Job: keep the end turns of a twelve-tooth stator off the iron at the stack's front end, and hold them in place while a needle winds them. The winding runs from a 325 V bus and its end turns reach about 146 °C.

Datum: the stack's end face and axis. The stack has a 27.8 mm bore. Its teeth are 3.8 mm wide, every 30°, and their shoes end at radius 15.1 mm. The slots reach radius 23.6 mm and have 2 mm mouths. Slot liners stand 2.75 mm out of the stack. The turns lie between 16.45 and 22.6 mm from the axis, measured along the tooth, and build up to 3.3 mm high. After winding, a wedge slides in through each slot's end, just behind the shoes.

A 26.9 mm rotor passes through the bore. The wound stack slides into its housing until this end stands in a 51 mm bore, with 9 mm free in front of the iron. From 2 mm in front of the iron the bore widens to 53.5 mm, round the end turns. We want 3 mm of creepage. 10,000 a year.

Heat and voltage choose the material: PPS with 40% glass stays stiff at 146 °C and moulds into thin walls.

The floor is 3 mm thick and has the slots' own outline, so turns that cross it are 3 mm from the iron, and the liners' ends stand inside it with 0.25 mm to spare. On each shoe a tab rises to 5.3 mm. It ends 16.45 mm out, where the turns begin, and so keeps them out of the bore and off the wedge's path. Behind the coils a rim 1.2 mm thick rises to 6.5 mm, just above the 3 + 3.3 mm of the highest turn.

The outside is 50.4 mm, which clears the 51 mm bore by 0.3 mm all round. The turns lie in the wider part: over the rim they are about 4 mm from the housing, where a plain 51 mm bore would leave only 2.8 mm. The inside is 28.2 mm, a little back from the stack's bore, so that the iron and not the plastic faces the rotor.

The mould parts at the face that the turns lie on. The rim has 0.5° of draft.

The model, in build123d:

```python
"""End insulator."""

import math
from build123d import *

STATOR_BORE = 27.8
SLOTS = 12
TOOTH_W, SHOE_BACK, SLOT_BOTTOM, SLOT_MOUTH, SLOT_R = 3.8, 15.1, 23.6, 2, 0.5
SLOT_PITCH = 360 / SLOTS
CAP_T, CAP_OD, CAP_BORE, CAP_WALL, CAP_H, CAP_TAB_H = 3, 50.4, 28.2, 1.2, 6.5, 5.3  # end insulators: 3 mm of creepage from the end turns to the iron
CAP_DRAFT = 0.5
LINER_T = 0.23
LINER_PLAY = 0.02
LINING = LINER_T + LINER_PLAY
WEDGE_T = 1.1
COIL_FROM = SHOE_BACK + LINING + WEDGE_T


def tan(degrees):
    return math.tan(math.radians(degrees))


def turned(points, mode=Mode.ADD):
    """Revolves an outline of (radius, z) about Z, in the part that is being built."""
    with BuildSketch(Plane.XZ) as outline:
        Polygon(*points, align=None)
    return revolve(outline.sketch, axis=Axis.Z, mode=mode)


def on_tooth(u, v, side=1):
    """A point u along and v beside the tooth next to the slot that lies on +X."""
    x, y, _ = Vector(u, -v).rotate(Axis.Z, SLOT_PITCH / 2)
    return x, side * y


def slot_corners(inset, lip):
    """One side of a slot, inset from the iron: the end of the lip, the shoe's corner and the bottom's corner."""
    flank, half = TOOTH_W / 2 + inset, math.radians(SLOT_PITCH / 2)
    bottom = (SLOT_BOTTOM - inset - flank * math.sin(half)) / math.cos(half)
    return [on_tooth(SHOE_BACK + inset, lip), on_tooth(SHOE_BACK + inset, flank), on_tooth(bottom, flank)]


def slot_section():
    half = math.radians(SLOT_PITCH / 2)
    side = slot_corners(0, (SHOE_BACK * math.sin(half) - SLOT_MOUTH / 2) / math.cos(half))
    side = [(STATOR_BORE / 2 - 1, SLOT_MOUTH / 2), *side]
    with BuildSketch() as slot:
        Polygon(*[(x, -y) for x, y in side], *reversed(side), align=None)
        fillet([v for v in slot.vertices() if abs(v.Y) > SLOT_MOUTH / 2 + 0.01], SLOT_R)
    return slot.sketch


def insulator_floor(outside):
    """Covers the ends of teeth and yoke; a tab on each shoe keeps the turns out of the bore and off the wedges' way."""
    slot = slot_section()
    with BuildPart(mode=Mode.PRIVATE) as floor:
        with BuildSketch() as star:
            Circle(outside / 2)
            Circle(CAP_BORE / 2, mode=Mode.SUBTRACT)
            with PolarLocations(0, SLOTS, SLOT_PITCH / 2):
                add(slot, mode=Mode.SUBTRACT)
        extrude(amount=CAP_T)
        with BuildSketch():
            add(star.sketch)
            RegularPolygon(COIL_FROM, SLOTS, major_radius=False, rotation=SLOT_PITCH / 2, mode=Mode.INTERSECT)
        extrude(amount=CAP_TAB_H)
    return floor.part


CAP_LEAN = (CAP_H - CAP_T) * tan(CAP_DRAFT)

wall_r = CAP_OD / 2 - CAP_WALL
with BuildPart() as cap:
    add(insulator_floor(CAP_OD))
    turned([(wall_r, CAP_T), (CAP_OD / 2, CAP_T), (CAP_OD / 2 - CAP_LEAN, CAP_H), (wall_r + CAP_LEAN, CAP_H)])

result = cap.part
```
